The bridge of our gantry is a welded box whose side walls are 12 mm plate. At each inner cross wall we want an upright on the outside of the side wall, to keep it from buckling when a guide block passes overhead.

Datum: the wall's outer face. The bridge's floor runs 100 mm out from it, and the roof 50 mm. They are 360 mm apart, face to face. The upright stands on the floor and against the wall, and must not show beyond the roof's edge.

The worst guide block presses down with 20 kN. Assume that one upright takes all of it. The bridge is indoors and painted. There are 14 cross walls with an upright at each end, so a year's single machine needs 28.

Two sizes follow from the gap: 360 mm high, so that the roof rests on it, and 50 mm deep, flush with the roof's edge. Only the thickness is open.

I take 25 mm. The section is then 50 x 25 = 1,250 mm², and 20 kN gives 16 MPa. At 360 mm long, a bar this stout does not buckle. A thinner bar would also carry the load: 50 x 12 would take 33 MPa. Either is flat bar that needs only two saw cuts, with no profile to cut and no holes, so the 25 mm is pure margin, and costs 1.8 kg more apiece.

The material is S355, like the plates it is welded to. It is welded to floor and wall from outside, where the torch reaches easily, and painted with the finished bridge.

The model, in FreeCAD:

```python
"""Stiffener. It stands on z = 0, with the origin in the middle of its foot: the wall's outer face is at y = -25, the roof's edge at y = 25."""

import FreeCAD as App
import Part
from FreeCAD import Vector

BRIDGE_H = 400
FLANGE_T = 20
TOP_W = 1100
BOX_W = 1000
WEB_H = BRIDGE_H - 2 * FLANGE_T
STIFFENER_T = 25

x = STIFFENER_T
y = (TOP_W - BOX_W) / 2
thickness = WEB_H

plate = Part.makeBox(x, y, thickness, Vector(-x / 2, -y / 2, 0))

result = plate
Part.show(result)
```
